Where a robot's cable harness loops over the elbow, it needs a fixed point beside the forearm. The housing offers a milled pad of 44 x 90 mm with two M8 threads, 30 mm to either side of its middle along the long direction. From the middle of that pad, the harness clamp's seat must lie 80 mm along the same line and 29 mm higher. The clamp has an M8 stud, with a nut below, and holds the cables 22 mm above its seat. Weight, swing and stiffness of the loop pull with no more than 80 N in any direction. Water and oil mist are present, and 1,500 are needed a year.

The clamp's seat is beside the pad and above it, so a strip with two opposite bends reaches it directly. I laser-cut it from 3 mm DC01, bend it with 3 mm inside radii, and paint it.

The strip is 30 mm wide. Its lower leg lies on the pad with two 9 mm holes for M8 screws. It then steps up by 26 mm, and with the sheet's own 3 mm the top comes to the required 29 mm. The step stands just past the pad's edge, and the upper leg ends 20 mm beyond the stud. The space below it stays open for the nut and a spanner.

The hardest pull is up and back at the cables, which lie 66 mm from the edge of the nearer screw's head: 80 N x 66 mm over a section of 45 mm³ gives 117 MPa. That is below the yield of DC01, so ribs are not needed.

CAD program (CadQuery, mm):

```python
"""Cable bracket. The middle of the housing's pad lies at (192, 0, 130), its long direction along Y, and Z points up."""

import cadquery as cq

CLEARANCE = {3: 3.4, 4: 4.5, 5: 5.5, 6: 6.6, 8: 9, 10: 11, 12: 13.5, 16: 17.5, 20: 22, 24: 30}
SHEET, BEND_R = 3, 3
BRACKET_X, BRACKET_SEAT = 192, 130
BRACKET_WIDTH, BRACKET_RISE, BRACKET_Y = 30, 26, (-45, 48, 100)

(start, step, end), top, r = BRACKET_Y, BRACKET_SEAT + BRACKET_RISE, BEND_R + SHEET

bracket = (
    cq.Workplane("YZ", origin=(BRACKET_X, 0, 0))
    .moveTo(start, BRACKET_SEAT)
    .lineTo(step + SHEET - r, BRACKET_SEAT)
    .tangentArcPoint((r, r))
    .lineTo(step + SHEET, top - BEND_R)
    .tangentArcPoint((BEND_R, BEND_R))
    .lineTo(end, top)
    .lineTo(end, top + SHEET)
    .lineTo(step + r, top + SHEET)
    .tangentArcPoint((-r, -r))
    .lineTo(step, BRACKET_SEAT + SHEET + BEND_R)
    .tangentArcPoint((-BEND_R, -BEND_R))
    .lineTo(start, BRACKET_SEAT + SHEET)
    .close()
    .extrude(BRACKET_WIDTH / 2, both=True)
)

holes = (
    cq.Workplane("XY", origin=(BRACKET_X, 0, BRACKET_SEAT - 1))
    .pushPoints([(0, y) for y in (-30, 30, 80)])
    .circle(CLEARANCE[8] / 2)
    .extrude(BRACKET_RISE + SHEET + 2)
)

result = bracket.cut(holes)
```
